- Carries the wire feeder of a welding robot behind its elbow.
- Datum: elbow pivot axis and arm centre plane; x forward, y left, in mm.
- Below: a machined shelf, x −64 to −2, y ±31, with M8 threads at x −48 and −16, y ±17. Ahead of x = −2 the casting rises.
- Above: the feeder, on 24 mm insulating posts 10 mm tall, with M6 screws at (−210, −30), (−210, 70), (−135, −30) and (−105, 70).
- Underneath: a cable coupler with M4 threads at (−72, 88) and (−24, 88), its body 30 mm wide.
- A 5 mm steel strut is welded on below, at y 24 to 29, x −242 to −208.
- Hoses pass behind x = −270.
- Load: 150 N at (−112, 24), 92 mm above the shelf. The arm tilts fore and aft, so it can pull in any direction in the x–z plane.
- Dust and spatter.
- 300 a year.

Shelf, posts, coupler and strut all meet one plane, so a single flat plate joins them. It is S235 because the strut is welded on. It is laser-cut with every hole, tumbled, and painted after welding.

The load's lever about the shelf's edge is at worst 104 mm. Without any help from the strut that is 150 × 104 = 15,600 N·mm, or 60 MPa if only the 62 mm width over the shelf is counted.

The plate runs from x −250 to −4 and y −45 to 105. That seats all four posts fully, covers the coupler, and stays clear of the casting in front and the hoses behind.

Holes are 9 mm for M8 and 6.6 mm for M6. Those for M4 are 5 mm, no smaller than the plate is thick, which keeps the laser cut clean. The M8 heads stand 8 mm high under the feeder and leave 2 mm, so the bracket is screwed down first.

The part in FreeCAD (millimetres):

```python
"""Feeder bracket. x and y count from the brief's datum; z = 0 is the plate's underside, on the shelf, 92 above the elbow pivot axis."""

import FreeCAD as App
import Part
from FreeCAD import Vector

CLEARANCE = {3: 3.4, 4: 4.5, 5: 5.5, 6: 6.6, 8: 9, 10: 11, 12: 13.5, 16: 18}

SHELF_BOLTS = ((-48, -17), (-48, 17), (-16, -17), (-16, 17)), 8
BRACKET, BRACKET_AT = (246, 150, 5), (-127, 30)
FEEDER_BOLTS = ((-210, -30), (-210, 70), (-135, -30), (-105, 70)), 6
COUPLER_AT, COUPLER_BOLTS = (-48, 88), (((-24, 0), (24, 0)), 4)


def oblong(w, h, t, r, u=0, v=0):
    box = Part.makeBox(w, h, t, Vector(u - w / 2, v - h / 2, 0))
    corners = [e for e in box.Edges if e.BoundBox.ZLength > t / 2]
    return box.makeFillet(r, corners)


def holes(at, spots, d, depth):
    """Plain holes, cut with the outline."""
    return [Part.makeCylinder(d / 2, depth, Vector(at[0] + u, at[1] + v, 0)) for u, v in spots]


bracket = oblong(*BRACKET, 8, *BRACKET_AT)
for (spots, m), at in ((SHELF_BOLTS, (0, 0)), (FEEDER_BOLTS, (0, 0)), (COUPLER_BOLTS, COUPLER_AT)):
    bracket = bracket.cut(holes(at, spots, max(CLEARANCE[m], BRACKET[2]), BRACKET[2]))

result = bracket
Part.show(result)
```
